In a burn-in socket, this contact joins one pad of a leadless chip to a plated board hole. In millimetres, x from the chip's axis and z from the top of the 1.6 thick board, the pad spans x 1.1 to 1.5, is laid in at z 8.60 without touching the contact and pressed to 8.35 (0.15 to 0.30 N, no marks), and the hole is at x 4.5; a resin carrier, z 3.2 to 5.8, takes the contact from above in a groove 0.17 wide, 1.0 deep and x 1.7 to 6.5, with 0.6 through slots at x 4.5 and 6.05, and the pressed chip plate leaves a tip slot 0.26 wide, x 1.1 to 2.1, and a roof through (1.8, 7.35), (5.2, 9.05) and (6.05, 9.05). Neighbours stand at 0.5 pitch; each carries 1 A at 50 milliohm or less, −55 to 155 °C, with 80,000 needed yearly.

The hole lies 3.2 mm further out than the pad, and the next contact is 0.5 mm away. A flat blade on edge suits both: stamped from 0.15 mm beryllium copper, it leaves a 0.35 mm gap, and without bends no spring-back scatters the tip heights. It is gold-plated.

The tip stands at 8.55 mm, 0.05 mm below the chip as laid in, so pressing bends it 0.2 mm. The beam tapers from 0.29 to 0.18 mm deep; I estimate 0.23 N, to be tested. At the root, 0.23 × 3.87 / (0.15 × 0.29²/6) is about 420 MPa, against a yield of 930 MPa for hardened strip. The root is about as high as the tip, which keeps the wipe across the pad short.

A 4.6 mm foot in the groove holds the blade upright. The tang's barbs, 0.66 mm across, bite in the 0.6 mm slot, and a free shoulder directly above takes the pressing tool. The tail ends 0.7 mm below the board, for solder.

The part in OpenSCAD (millimetres):

```openscad
// Outer contact, flat as stamped: x from the chip's axis, y up from the board's top (the brief's z), thickness along z.

$fn = 96;

PLAY = 0.2;  // running clearance
NIP = 0.05;  // close clearance
TIP_R = 1.33;
BASE_H = 10.5;
TAIL_ROWS = [2.5, 3.5, 4.5];
GUIDE_T = 1.9;
SEAT_Z = BASE_H - GUIDE_T;
DECK_Z = 3.2;
DECK_TOP = 5.8;
STRIP_T = 0.15;
TIP_W = 0.25;
TAIL_W = 0.45;
TAIL_L = 2.3;
CONTACT_FILLET = 0.1;
TIP_Z = SEAT_Z - NIP;
KNEE_Z = 6.7;
ROOT_X = 5.2;
ROOT_Z = 8.6;
BEAM_H = 0.32;
ROOT_R = 0.25;
FOOT_X = 4.1;
FOOT_L = 4.6;
FOOT_H = 1;
STEM_W = 0.6;
TANG_X = 6.05;
TANG_W = 0.66;
TANG_H = 0.7;
FOOT_Z = DECK_TOP - FOOT_H;
row = TAIL_ROWS[2];

inner = TIP_R - TIP_W / 2;
outer = TIP_R + TIP_W / 2;
stem = ROOT_X + STEM_W;

function unit(v) = v / norm(v);

// Arc of radius r that rounds corner p between its neighbours a and b
function corner_arc(a, p, b, r) =
    let (
        u = unit(a - p),
        v = unit(b - p),
        half = acos(u * v) / 2,
        centre = p + unit(u + v) * r / sin(half),
        first = p + u * r / tan(half) - centre,
        start = atan2(first.y, first.x),
        turn = sign(u.y * v.x - u.x * v.y) * (180 - 2 * half),
        steps = $fn / 4
    )
    [for (i = [0:steps]) centre + r * [cos(start + turn * i / steps), sin(start + turn * i / steps)]];

// Polygon from [x, y, corner radius] points
module rounded_polygon(points) {
    n = len(points);
    xy = [for (p = points) [p.x, p.y]];
    polygon([
        for (i = [0:n - 1])
            each points[i][2] > 0
                ? corner_arc(xy[(i + n - 1) % n], xy[i], xy[(i + 1) % n], points[i][2])
                : [xy[i]]
    ]);
}

module outline() {
    rounded_polygon([
        // Foot; its outer end is a free shoulder, on which the tang is pressed home
        [FOOT_X - FOOT_L / 2, FOOT_Z, CONTACT_FILLET],
        [row - TAIL_W / 2, FOOT_Z, CONTACT_FILLET],
        [row - TAIL_W / 2, -TAIL_L, STRIP_T],
        [row + TAIL_W / 2, -TAIL_L, STRIP_T],
        [row + TAIL_W / 2, FOOT_Z, CONTACT_FILLET],
        [TANG_X - TAIL_W / 2, FOOT_Z, CONTACT_FILLET],
        [TANG_X - TAIL_W / 2, DECK_Z, STRIP_T],
        [TANG_X + TAIL_W / 2, DECK_Z, STRIP_T],
        [TANG_X + TAIL_W / 2, FOOT_Z, 0],
        [FOOT_X + FOOT_L / 2, FOOT_Z, 0],
        [FOOT_X + FOOT_L / 2, DECK_TOP, 0],
        // Stem, tapered beam and tip
        [stem, DECK_TOP, 0],
        [stem, ROOT_Z + BEAM_H, ROOT_R],
        [ROOT_X, ROOT_Z + BEAM_H, 0],
        [outer, KNEE_Z + BEAM_H, CONTACT_FILLET],
        [outer, TIP_Z - TIP_W / 2, 0],
        [inner, TIP_Z - TIP_W / 2, 0],
        [inner, KNEE_Z, CONTACT_FILLET],
        [ROOT_X, ROOT_Z, ROOT_R],
        [ROOT_X, DECK_TOP, ROOT_R],
        [FOOT_X - FOOT_L / 2, DECK_TOP, CONTACT_FILLET]
    ]);
}

module barbs() {
    barb = [[TAIL_W / 2, 0], [TANG_W / 2, TANG_H - PLAY], [TANG_W / 2, TANG_H]];
    polygon(concat(barb, [for (i = [2:-1:0]) [-barb[i].x, barb[i].y]]));
}

linear_extrude(STRIP_T)
    union() {
        outline();
        translate([TANG_X, DECK_Z + PLAY])
            barbs();
        translate([TIP_R, TIP_Z - TIP_W / 2])
            circle(TIP_W / 2);
    }
```
